Each of a walking robot's six legs is raised by a screw; design that screw. It must hold the leg when the motor is off.

Measure outward from the inner face of the head bearing.
- Head bearing: bore 4 mm, inner ring 5.6 mm, from 0 to 4 mm. Nose bearing: bore 3 mm, inner ring 5 mm, from 25.8 to 29.8 mm. Their flanges face away from each other.
- A nut with a right-hand M4 x 0.7 thread, 7 mm long, works with its centre between 12.2 and 17.8 mm.
- The motor's shaft, 3 mm with a flat at 2.5 mm, ends at -1.5 mm and is free from -9 mm outward. It may carry torque only.

The standing leg pulls the screw inward with 61 N, or 117 N at the motor's limit of 0.052 N m. End play must be 0.06 mm or less, adjustable at assembly. The space round the inner end is open from above for a spanner.

The pull is inward, so the nose bearing has to carry it. I give the screw a 3 mm nose with an M3 lock nut outside that bearing. The nut clamps the bearing's inner ring and a shim against a square shoulder, so clamping force bypasses the balls. Choosing shims, nominally 0.5 mm, sets the end play.

It is turned from heat-treated 42CrMo4, because the nose is thin: 117 N on the M3 section of 5 mm² is 23 MPa, on top of the nut's clamping.

The shank is plain for 6.5 mm through the head bearing and then threaded M4 up to the shoulder. A bearing's bore may be 0.008 mm under its nominal size, so on seats of a full 4 and 3 mm the screw could jam. I therefore have the seats turned to 3.98 to 3.99 mm on the shank and 2.98 to 2.99 mm on the nose, which leaves at least 0.002 mm of play. The shank keeps that size under its thread, which has to pass through the head bearing too. At a lead angle of 3.6 degrees, friction of 0.15 locks it.

The head is 5.5 mm across and 5.5 mm long. Its D socket, 4.5 mm deep, has 0.12 mm of play so that the motor's shaft floats. A hexagon 5 mm across flats lets a spanner hold the screw while the nut is tightened.

The part in CadQuery (millimetres):

```python
"""Lead screw. Right-hand. The lock nut clamps the outer bearing's inner ring and the shims on the square shoulder, so that none of its force passes through the balls.

That bearing carries the robot's weight; the motor gives only torque. A spanner reaches the hexagon from above.

z = 0 is the underside of the head, 0.03 mm inward of the head bearing's inner face, and z points outward."""

import math

import cadquery as cq

LIFT_X = 76
LEAD_IN = 0.3
N20_SHAFT = 3
N20_FLAT = 2.5
BEARING_W = 4
INNER_BEARING, OUTER_BEARING = (4, 5.6, 10.3, 1), (3, 5, 10.6, 0.8)  # F684ZZ and MF93ZZ: bore, inner ring, flange and its width
SHIM_T = 0.5
D_PILOT = 2.5
D_PILOT_Y = (N20_FLAT - N20_SHAFT) / 2
SCREW_D = 4
WINDOW, BEARING_WALL = (LIFT_X - 10.5, LIFT_X + 10.5), 3.5  # the nut travels between two walls, which hold the bearings; x = 61 is the inner face of the head bearing
FORK_END, BAY_END = WINDOW[1] + BEARING_WALL, WINDOW[0] - BEARING_WALL
INNER_FACE, OUTER_FACE = BAY_END - INNER_BEARING[3], FORK_END + OUTER_BEARING[3]  # the two bearings' flanged ends
SCREW_END_PLAY = 0.03  # shims of 0.25 to 0.75 in all, picked by depth gauge, leave 0.01 to 0.06
SCREW_X = INNER_FACE - SCREW_END_PLAY  # the underside of its head, while the leg carries the robot
SCREW_HEAD, SCREW_HEAD_L, SCREW_SOCKET, SCREW_FLOAT, SCREW_PILOT_L = 5.5, 5.5, 4.5, 0.12, 5.3  # the head floats on the motor's shaft
SCREW_FLATS, SCREW_FLATS_L = 5, 4.5  # a hexagon for a 5 mm spanner
SCREW_SHOULDER = OUTER_FACE - BEARING_W - SHIM_T - SCREW_X
SCREW_EDGE = 0.15
SCREW_L = 34.5
NOSE_D = OUTER_BEARING[0]
SEAT_PLAY = 0.015  # shank and nose are turned 0.01 to 0.02 under the bearings' nominal bores, which may be 0.008 under size


def half_section(points):
    """The half section of a turned piece from its (radius, z) corners."""
    return cq.Workplane("XZ").polyline(points).close()


def head_end():
    return cq.Workplane("XY", origin=(0, 0, -SCREW_HEAD_L))


def d_bore(play):
    """Slips on a gearmotor's shaft; the flat lies towards +y."""
    radius = (N20_SHAFT + play) / 2
    flat = N20_FLAT - (N20_SHAFT - play) / 2
    half_width = math.sqrt(radius**2 - flat**2)
    return head_end().moveTo(-half_width, flat).threePointArc((0, -radius), (half_width, flat)).close()


head, shank, nose = SCREW_HEAD / 2, (SCREW_D - SEAT_PLAY) / 2, (NOSE_D - SEAT_PLAY) / 2
screw = half_section([(0, -SCREW_HEAD_L), (head - LEAD_IN, -SCREW_HEAD_L), (head, LEAD_IN - SCREW_HEAD_L), (head, 0), (shank, 0), (shank, SCREW_SHOULDER - SCREW_EDGE),
                      (shank - SCREW_EDGE, SCREW_SHOULDER), (nose, SCREW_SHOULDER), (nose, SCREW_L - LEAD_IN), (nose - LEAD_IN, SCREW_L), (0, SCREW_L)]).revolve(360, (0, 0, 0), (0, 1, 0))
screw = screw.cut(head_end().circle(SCREW_HEAD).polygon(6, SCREW_FLATS / math.cos(math.pi / 6)).extrude(SCREW_FLATS_L))
screw = screw.cut(d_bore(SCREW_FLOAT).extrude(SCREW_SOCKET))
screw = screw.cut(cq.Workplane(obj=cq.Solid.makeCone(N20_SHAFT / 2 + LEAD_IN, 0, N20_SHAFT / 2 + LEAD_IN, pnt=cq.Vector(0, 0, -SCREW_HEAD_L))))
screw = screw.cut(head_end().center(0, D_PILOT_Y).circle(D_PILOT / 2).extrude(SCREW_PILOT_L))  # room for the broach's chips

result = screw
```
